Please design the piece between a robot's last reducer and the customer's tool. The tool weighs 170 kg, and the drive peaks at 1030 N·m.

Take z = 0 at the reducer's output face, with z towards the tool. The output has a Ø130 rim and nine M10 threads on Ø76, in three groups of three, 34° between screws. Its Ø40 centre bore is full of grease and is sealed by an O-ring, 48 inside and 3 thick. The fixed case around it is Ø160 up to z −8. Its Ø190 flange lies from z −52 to −36, with Ø13 screw heads on a Ø175 circle up to z −28.

The tool face is at z 28, to ISO 9409-1-160-6-M10, with a Ø100 recess and a Ø10 dowel. Spatter and grinding dust must be kept off the reducer's seal. A plate on the arm marks the axis's zero, 90° clockwise from the dowel as seen from the tool; the piece needs a small index hole in its rim in line with it. Quantity: 200 a year.

All the faces are round and share one axis, so the piece is turned from C45, drilled in a jig and blackened. C45 gives the six M10 tool threads, 20 mm deep, a strong wall for tools that are changed often.

The outside is Ø200, which leaves 20 mm from the tool's screw circle to the rim. A 5 mm recess centres on the Ø130 rim. Nine screws clamp through a 9 mm plate, and at peak torque each holds 1030 / (9 × 0.038) = 3.0 kN by friction. Their heads sit in a Ø95 well below the Ø100 recess, clear of the tool. The centre stays closed, and a step 2.4 mm deep squeezes the 3 mm O-ring.

A skirt runs back to z −45 and laps 9 mm over the case's flange. Its Ø193 bore leaves 1.5 mm around that flange, a narrow and indirect way in for dust, and clears the screw heads by 2.5 mm.

The part in FreeCAD (millimetres):

```python
"""Tool flange."""

import math

import FreeCAD as App
import Part
from FreeCAD import Vector

FLANGE_REACH = 280


def polar(r, angle):
    return r * math.cos(math.radians(angle)), r * math.sin(math.radians(angle))


def ring(count, pitch_d, start=None):
    return [polar(pitch_d / 2, (180 / count if start is None else start) + 360 * k / count) for k in range(count)]


def clusters(groups, count, pitch_d, step, start=0):
    return [polar(pitch_d / 2, start + 360 * g / groups + step * (k - (count - 1) / 2)) for g in range(groups) for k in range(count)]


LEAD = 0.8  # lead-in chamfers, and those of open holes
CORD = 3
CORD_ROOM = 2.4
RECESS = 5  # of each link over its reducer's carrier
J6_GEAR_OUT, J6_GEAR_HUB, J6_GEAR_RING = 52, 130, 48
J6_CARRIER_SCREWS = clusters(3, 3, 76, 34, 0)
J6_SEAT = -200
J6_OUT, J6_PLATE = J6_SEAT - J6_GEAR_OUT, 9
FLANGE_D, FLANGE_SKIRT = 200, 45
FLANGE_PLATE = FLANGE_REACH + J6_OUT
TOOL_SPOTS, TOOL_DOWEL, TOOL_RECESS = ring(6, 160), polar(80, 0), (100, 8)  # ISO 9409-1-160-6-M10


def turned(profile):
    """Revolves a profile of (radius, height) about the z axis."""
    points = [Vector(r, 0, z) for r, z in profile]
    face = Part.Face(Part.makePolygon(points + points[:1]))
    return face.revolve(Vector(0, 0, 0), Vector(0, 0, 1), 360)


flange_r = FLANGE_D / 2
hub_r = J6_GEAR_HUB / 2
cord_r = J6_GEAR_RING / 2 + CORD
recess_r = TOOL_RECESS[0] / 2
recess_z = FLANGE_PLATE - TOOL_RECESS[1]
c = 1  # chamfers of the turned corners

outside = [
    (flange_r - c, -FLANGE_SKIRT), (flange_r, -FLANGE_SKIRT + c),
    (flange_r, FLANGE_PLATE - c), (flange_r - c, FLANGE_PLATE),
]
inside = [
    (96.5 + c, -FLANGE_SKIRT), (96.5, -FLANGE_SKIRT + c), (96.5, -25),
    (83 + c, -25), (83, -25 + c), (83, -RECESS),
    (hub_r + c, -RECESS), (hub_r, -RECESS + c), (hub_r, 0),
    (cord_r + c, 0), (cord_r, c), (cord_r, CORD_ROOM),
    (0, CORD_ROOM), (0, J6_PLATE),
    (47.5, J6_PLATE), (47.5, recess_z - c), (47.5 + c, recess_z),
    (recess_r, recess_z), (recess_r, FLANGE_PLATE - c), (recess_r + c, FLANGE_PLATE),
]
flange = turned(outside + inside[::-1])

point = math.tan(math.radians(31))
top = 0.5
tools = []

# flange screws
for x, y in J6_CARRIER_SCREWS:
    tools.append(Part.makeCylinder(11 / 2, J6_PLATE + 2, Vector(x, y, -1)))

# index hole
index_hole = turned([(0, -4 - 1.5 * point), (1.5, -4), (1.5, top), (0, top)])
index_hole.Placement = App.Placement(Vector(0, -flange_r, -20), App.Rotation(Vector(1, 0, 0), 90))
tools.append(index_hole)

# tool screws, M10 x 1.5
r, pitch, depth = 5, 1.5, 20
core, deep = r - pitch / 2, depth + 3 * pitch
mouth = [(r, -LEAD), (r + LEAD + top, top), (0, top)]
tool_screw = turned([(0, -deep - core * point), (core, -deep), (core, -depth), (r, -depth)] + mouth)
for x, y in TOOL_SPOTS:
    tools.append(tool_screw.translated(Vector(x, y, FLANGE_PLATE)))

# tool dowel
tool_dowel = turned([(0, -12 - r * point), (r, -12)] + mouth)
tools.append(tool_dowel.translated(Vector(TOOL_DOWEL[0], TOOL_DOWEL[1], FLANGE_PLATE)))

result = flange
for tool in tools:
    result = result.cut(tool)

Part.show(result)
```
